- Covers a robot's left drive wheel against dust and carries its swinging arm.
- Datum: on the floor, mid-robot, under the axle. x left, y rearward, z up (mm).
- Wheel 75 x 21.5 at x 115, z 37.5. Arm at x 127 to 141 swings 34° down on a 4 x 55 pin at y −51, z 29. Its motor housing reaches z 76.
- Upper stop: arm pad at y −7.5 to −3.5, x 130 to 141, top z 65.5.
- Spring: 12 N, from the arm's horn (129, −47, 83.2) to y 38.
- Drop switch: nose at (118, −20.5, 77.5), lug hole at y −11, lug underside z 81.9. Case x 113 to 123, 6.3 deep, from z 74.5 up. A 3.1 peg on the horn, at y −54.9, z 84.9 and x 116.5 to 127, presses it as the arm reaches the bottom.
- Chassis floor: top z 24, 3.2 holes at (120, −67), (137.5, 38.5), (94.2, 26).
- Room: x 150 behind y −30, y 48, z 88; in front, 160.8 from the robot's centre; inward, x 96 ahead of y 10, for the brush drive. In it stand chassis posts of 11.4 at (155, 13.5) and (105, −72), and bosses of 6, up to z 30, at (143.5, −66) and (141, 29).
- Load: 100 N up at the wheel.
- 200,000 a year.

This is a cover that also takes the wheel's load, so I choose glass-filled nylon and an even 2.5 mm wall. It is a box open at the bottom, moulded in one draw, with a side pin for each pivot hole.

The pin is pressed into the inner wall (bore 3.96 mm) and slips through the outer one (4.05 mm), so it goes in from outside.

At the upper stop a rib hangs from the roof to z = 65.5. 100 N at the wheel becomes 100 × 51 / 45.5 = 112 N there. Over 7 x 2.6 mm of contact that is 6 MPa.

The roof's underside is at z = 76.7, just above the motor housing. The horn and spring work above it, through a window. The spring hooks on a post of 3 x 4 mm: 12 N, 4 mm up, bends it with about 7 MPa.

A boss on the roof carries the switch. Three bosses at the foot take screws through the chassis floor, and a slot lets the motor lead out.

One fit is missed. The slanting wall at the front passes 3.04 mm from the axis of the chassis boss at (143.5, −66), whose radius is 3 mm. The 0.04 mm between them is less than two mouldings scatter, so the house may not seat. The wall must get a round hollow of 6.8 mm about that axis, open below and up to z = 31. That gives 0.4 mm of air and leaves 2.1 mm of wall.

The model, in CadQuery:

```python
"""Left wheel house."""

from math import atan2, cos, degrees, hypot, radians, sin, tan
import cadquery as cq

RIB_DRAFT, PIN_DRAFT = 0.6, 0.5
PILOT = 2.5
BOSS = 6
PILOT_S = 1.9
BOSS_S = 4.4
FLOOR_Z = 24
PIVOT = (-51, 29)
ARM_DROP = 34
HORN, SPRING_X, SPRING_END_Y = (-47, 83.2), 129, 38
HOUSE_X0, HOUSE_X1, HOUSE_Z, HOUSE_WALL = 96.7, 149.7, 79.2, 2.5
HOUSE_SCREWS = [(120, -67), (137.5, 38.5), (94.2, 26)]
STOP_Y, STOP_Z = -5.5, 65.5  # where the arm bears on the house
HORN_PEG = (-54.9, 84.9)
SWITCH_X = 118
DROP_SWITCH_Z = 81.9
PIVOT_SEAT = 3.96


def step(p, length, angle):
    return (p[0] + length * cos(radians(angle)), p[1] + length * sin(radians(angle)))


def bearing(a, b):
    return degrees(atan2(b[1] - a[1], b[0] - a[0]))


def swung(p, centre, angle):
    return step(centre, hypot(p[0] - centre[0], p[1] - centre[1]), bearing(centre, p) + angle)


PEG_DOWN = swung(HORN_PEG, PIVOT, -ARM_DROP)  # the horn's peg presses the drop switch in the last 2 mm
DROP_SWITCH = (SWITCH_X, PEG_DOWN[0] + 2.5, PEG_DOWN[1])  # where its plunger leaves the case
DROP_SWITCH_EAR = (SWITCH_X, DROP_SWITCH[1] + 9.5)


def house_outline():
    points = [(HOUSE_X0, -64.3), (140.5, -64.3), (HOUSE_X1, -58.5), (HOUSE_X1, -16), (146.2, -12), (146.2, 24), (135, 24), (135, 43), (HOUSE_X0, 43)]
    outline = cq.Wire.makePolygon([(x, y, FLOOR_Z) for x, y in points], close=True)
    return outline.fillet2D(3.2, outline.Vertices())


def house_room():
    inner = house_outline().offset2D(-HOUSE_WALL, "intersection")
    return cq.Workplane("XY").newObject(inner).toPending().extrude(HOUSE_Z - HOUSE_WALL - FLOOR_Z, taper=RIB_DRAFT)


def make_left_wheel_house():
    """The dust cover that carries the arm's pivot, its spring, its upper stop and its switch."""
    roof, (x, y, _) = HOUSE_Z - HOUSE_WALL, DROP_SWITCH
    floor_plane = cq.Plane((0, 0, FLOOR_Z))
    roof_plane = cq.Plane((0, 0, roof))

    house = cq.Workplane("XY").newObject([house_outline()]).toPending().extrude(HOUSE_Z - FLOOR_Z, taper=RIB_DRAFT)
    screw_bosses = cq.Workplane(floor_plane).pushPoints(HOUSE_SCREWS).circle((BOSS + 0.4) / 2).extrude(33 - FLOOR_Z, taper=RIB_DRAFT)
    pilots = cq.Workplane(floor_plane).pushPoints(HOUSE_SCREWS).circle(PILOT / 2).extrude(31.5 - FLOOR_Z, taper=PIN_DRAFT)
    house = house.union(screw_bosses).cut(house_room()).cut(pilots)

    # The upper stop is a rib that widens toward the roof
    spread = 2 * (roof - STOP_Z) * tan(radians(RIB_DRAFT))
    stop = (
        cq.Workplane(roof_plane)
        .moveTo((SPRING_X + 5 + 144.6) / 2, STOP_Y)
        .rect(144.6 - SPRING_X - 5 + spread, 2.6 + spread)
        .extrude(STOP_Z - roof, taper=RIB_DRAFT)
    )
    house = house.union(stop)

    window = (
        cq.Workplane(roof_plane)
        .polyline([
            (SPRING_X + 4.6, HORN[0] - 11),
            (SPRING_X + 4.6, SPRING_END_Y - 6),
            (SPRING_X - 4.6, SPRING_END_Y - 6),
            (SPRING_X - 4.6, y + 6.4),
            (x - 5.1, y + 6.4),
            (x - 5.1, y - 0.1),
            (x - 2.5, y - 0.1),
            (x - 2.5, HORN[0] - 11),
        ])
        .close()
        .extrude(HOUSE_WALL)
    )
    house = house.cut(window)

    spring_post = (
        cq.Workplane("XY", origin=(SPRING_X, SPRING_END_Y + 2, HOUSE_Z))
        .placeSketch(cq.Sketch().rect(3, 4).vertices().fillet(1))
        .extrude(HORN[1] + 4 - HOUSE_Z, taper=0.5)
    )
    house = house.union(spring_post)

    rise = DROP_SWITCH_Z - HOUSE_Z
    switch_boss = cq.Solid.makeCone(
        BOSS_S / 2 + rise * tan(radians(RIB_DRAFT)), BOSS_S / 2, rise, cq.Vector(*DROP_SWITCH_EAR, HOUSE_Z)
    )
    switch_pilot = cq.Workplane(roof_plane).pushPoints([DROP_SWITCH_EAR]).circle(PILOT_S / 2).extrude(DROP_SWITCH_Z - roof)
    house = house.union(cq.Workplane(obj=switch_boss)).cut(switch_pilot)

    # The pivot pin slips through the outer wall, and is pressed flush into the inner one
    inner_seat = cq.Workplane("YZ", origin=(HOUSE_X0 - 1, *PIVOT)).circle(PIVOT_SEAT / 2).extrude(4)
    outer_seat = cq.Workplane("YZ", origin=(HOUSE_X1 - 3, *PIVOT)).circle(4.05 / 2).extrude(4)
    lead_in = cq.Solid.makeCone(
        4.05 / 2, 4.05 / 2 + 0.6 * tan(radians(30)), 0.6, cq.Vector(HOUSE_X1 - 0.6, *PIVOT), cq.Vector(1, 0, 0)
    )
    house = house.cut(inner_seat).cut(outer_seat).cut(cq.Workplane(obj=lead_in))

    motor_lead = cq.Workplane(roof_plane).center(103.5, -28).slot2D(12 + 6.4, 6.4, 90).extrude(HOUSE_WALL)  # motor lead
    return house.cut(motor_lead)


result = make_left_wheel_house()
```
